A lifting lid turns on this pedestal; 1200 a year. Datum: lift axis, x toward the pan, y across, z up.

- Foot plate: z -108 to -106, x -61 to 31, y ±51.5.
- Hinge pin: 10 mm, on the axis. Lid arms turn outside y = ±55.
- Lid floor: rear edge at x 37.5, z -10 to -7 when shut. It turns up 60° with the lid, whose shell covers the pedestal's open top.
- Lever pin: 10 mm, crosses at radius 40 and swings from 150° to 210°.
- Stop bar, 15 × 6: spans y ±53.5 at x -34.6, underside z 36. Two M6 screws in it, at y ±41, meet the lever pin when the lid is shut.
- Rear cowl: inner radius 61 about the axis; its side tabs fill x -63 to -33, z -77.5 to -40.
- M8 sensor through the +y side at (-51.7, -18.8).
- On the front, x = 33: M3 at y ±16, z -16, and at y -14, 0, 14, z -2.

Someone leaning on the lid's nose puts 980 N on the hinge pin and 920 N upward on the bar. No finger may reach the mechanism, and drips must not run in over the front.

The pedestal is a bearing block and a guard, so I fold one 2 mm 304 sheet into a front wall with two full cheeks at y = ±53.5, which leaves the arms 1.5 mm. The hinge hole is reamed to 10 mm through both cheeks. At 980 N each sees 490 / (10 × 2) = 25 MPa.

The cheeks are closed except for one curved slot for the lever pin. It is 11.5 mm wide, and its lower end stops the pin about 1° past full opening. Behind, the cheeks follow a 60.5 mm radius about the axis, 0.5 mm inside the cowl, and they step back for its tabs.

The stop bar drops into notches 15.2 mm wide and is welded there, so its upward load goes through the welds into the cheeks.

Above the axis the front wall rises 11 mm and then leans back 35° as a hood. It ends at x 20, behind the line where the open lid's floor drips. The whole hood, upright and leaning part, spans y ±53.5 from z 0 up, and so covers the front of both cheeks. A hood 97 mm wide, ending between them, leaves a 3 mm slit beside each cheek, where drips run in. Its lower edge is welded to the folded corners and ground flush, or water runs in beneath it. That still leaves the arms 1.5 mm. The front fixings are pressed-in M3 nuts, since the inside is full.

CAD program (build123d, mm):

```python
"""Pedestal. Its cheeks fill the cowl, and are closed but for the lever pin's slot."""

import math
from build123d import *

THICK = 2
M3, M4, M5, M6, M8 = 3, 4, 5, 6, 8  # tapped
CLINCH = {M3: 4.2, M4: 5.4, M5: 6.4, M6: 8.7}
TOP = 835
HINGE_Z = 945
OPEN = 60
DECK_W = TOP - HINGE_Z
PED_BACK, PED_FRONT, PED_HALF, PED_LIP, PED_NECK, PED_TAB = -63, 33, 53.5, 30, -40, 30
GASKET_GAP = 2
FOOT_W = DECK_W + GASKET_GAP
HOOD_W, HOOD_LEAN, HOOD_LONG = 11, 35, 23
FLAP_SCREWS, LEAF_SCREWS, LEAF_W = [(-16, -16), (16, -16)], [(-14, 0), (0, 0), (14, 0)], -2
PIN_D = 10
LEVER_R = 40
LEVER_ANGLE = 150
LEVER_SLOT = 11.5
LEVER = (LEVER_R * math.cos(math.radians(LEVER_ANGLE)), LEVER_R * math.sin(math.radians(LEVER_ANGLE)))
BAR_W = 36
BAR_WIDE = 15
BAR_T = 6
SENSOR_R = 55
SENSOR_ANGLE = 200
PLANES = {"X": Plane.YZ, "Y": Plane.XZ, "Z": Plane.XY}
CUT = Mode.SUBTRACT


def polar(r, angle):
    return (r * math.cos(math.radians(angle)), r * math.sin(math.radians(angle)))


def moved(spots, a=0, b=0):
    return [(p[0] + a, p[1] + b, *p[2:]) for p in spots]


def outline(points):
    """A face through corners (a, b) or (a, b, radius)."""
    ends, edges = [], []
    for before, p, after in zip(points[-1:] + points[:-1], points, points[1:] + points[:1]):
        at, r = Vector(*p[:2]), p[2] if len(p) > 2 else 0
        back, on = (Vector(*before[:2]) - at).normalized(), (Vector(*after[:2]) - at).normalized()
        half = math.acos(max(-1, min(1, back.dot(on)))) / 2
        reach = r / math.tan(half) if r else 0
        ends.append((at + back * reach, at + (back + on).normalized() * (r / math.sin(half) - r) if r else None, at + on * reach))
    for (start, crown, end), following in zip(ends, ends[1:] + ends[:1]):
        if crown is not None:
            edges.append(Edge.make_three_point_arc(start, crown, end))
        if (following[0] - end).length > 1e-6:
            edges.append(Edge.make_line(end, following[0]))
    return Face(Wire(edges))


def slab(axis, shape, start, end, mode=Mode.ADD, draft=0):
    """Extrudes an outline from start to end along X (drawn in y, z), Y (x, z), Z (x, y) or a plane's normal."""
    plane = PLANES[axis] if isinstance(axis, str) else axis
    way = Vector(0, 1, 0) if isinstance(axis, str) and axis == "Y" else plane.z_dir
    way_out = way * math.copysign(1, end - start)
    face = Pos(way * start) * (plane * (outline(shape) if isinstance(shape, list) else shape))
    face = face if face.normal_at().dot(way_out) > 0 else -face
    extrude(face, amount=abs(end - start), taper=draft, mode=mode)


def rounds(axis, spots, d, start, end, mode=Mode.ADD):
    """Cylinders at spots, from start to end along the axis."""
    plane = PLANES[axis] if isinstance(axis, str) else axis
    way = Vector(0, 1, 0) if isinstance(axis, str) and axis == "Y" else plane.z_dir
    discs = [Pos(way * start) * (plane * (Pos(p[0], p[1]) * Face(Wire.make_circle(d / 2)))) for p in spots]
    extrude(discs, amount=end - start, dir=way, mode=mode)


def holes(axis, spots, d, start, end):
    rounds(axis, spots, d, start, end, CUT)


def fold(axis, path, t, start, end, radii=None):
    """Folded sheet of gauge t on the left of the path, with an inside radius of t unless radii gives another."""
    runs = [(Vector(*b) - Vector(*a)).normalized() for a, b in zip(path, path[1:])]
    lefts = [Vector(-r.Y, r.X) for r in runs]
    near, far = [path[0]], [tuple(Vector(*path[0]) + lefts[0] * t)[:2]]
    for k, p in enumerate(path[1:-1]):
        inner, turns_left = (radii or {}).get(k, t), runs[k].cross(runs[k + 1]).Z > 0
        q = Vector(*p) + (lefts[k] + lefts[k + 1]) * (t / (1 + lefts[k].dot(lefts[k + 1])))
        near.append((*p, inner + t * turns_left))
        far.append((q.X, q.Y, inner + t * (not turns_left)))
    near.append(path[-1])
    far.append(tuple(Vector(*path[-1]) + lefts[-1] * t)[:2])
    slab(axis, near + far[::-1], start, end)


SHUT_SENSOR = polar(SENSOR_R, SENSOR_ANGLE)

with BuildPart() as pedestal:
    bend, step, r, tab, top = PED_FRONT - 2 * THICK - 2, FOOT_W + PED_LIP, -PED_BACK - THICK - 0.5, PED_BACK + PED_TAB + 0.5, BAR_W + BAR_T
    fold("Z", [(bend, -PED_HALF), (PED_FRONT, -PED_HALF), (PED_FRONT, PED_HALF), (bend, PED_HALF)], THICK, FOOT_W, 0)
    rear, front = LEVER[0] - BAR_WIDE / 2 - 0.1, LEVER[0] + BAR_WIDE / 2 + 0.1
    with BuildSketch(mode=Mode.PRIVATE) as cheek:
        add(outline([(PED_BACK + THICK, FOOT_W), (bend, FOOT_W), (bend, r), (-r, r, r), (-r, PED_NECK + 0.5), (tab, PED_NECK + 0.5), (tab, step, 1), (PED_BACK + THICK, step)]))
        add(outline([(bend, 14), (bend, r), (-r, r), (-r, top), (rear, top), (rear, BAR_W), (front, BAR_W), (front, top), (-20, top, 8), (14, 28, 8)]), mode=CUT)
        SlotArc(Edge.make_three_point_arc(*[polar(LEVER_R, LEVER_ANGLE + a) for a in (-3, OPEN / 2, OPEN)]), LEVER_SLOT, mode=CUT)
    for s in (-1, 1):
        slab("Y", cheek.face(), s * PED_HALF, s * (PED_HALF - THICK))
    tip = polar(HOOD_LONG, 90 + HOOD_LEAN)
    fold("Y", [(PED_FRONT, 0), (PED_FRONT, HOOD_W), (PED_FRONT + tip[0], HOOD_W + tip[1])], THICK, -PED_HALF, PED_HALF)  # covers both cheeks; its lower edge is welded to the folded corners and ground flush
    holes("Y", [(0, 0)], PIN_D, -PED_HALF, PED_HALF)
    holes("Y", [SHUT_SENSOR], M8 + 0.2, 0, PED_HALF)
    holes("X", FLAP_SCREWS + moved(LEAF_SCREWS, 0, LEAF_W), CLINCH[M3], PED_FRONT - THICK, PED_FRONT)

result = pedestal.part
```
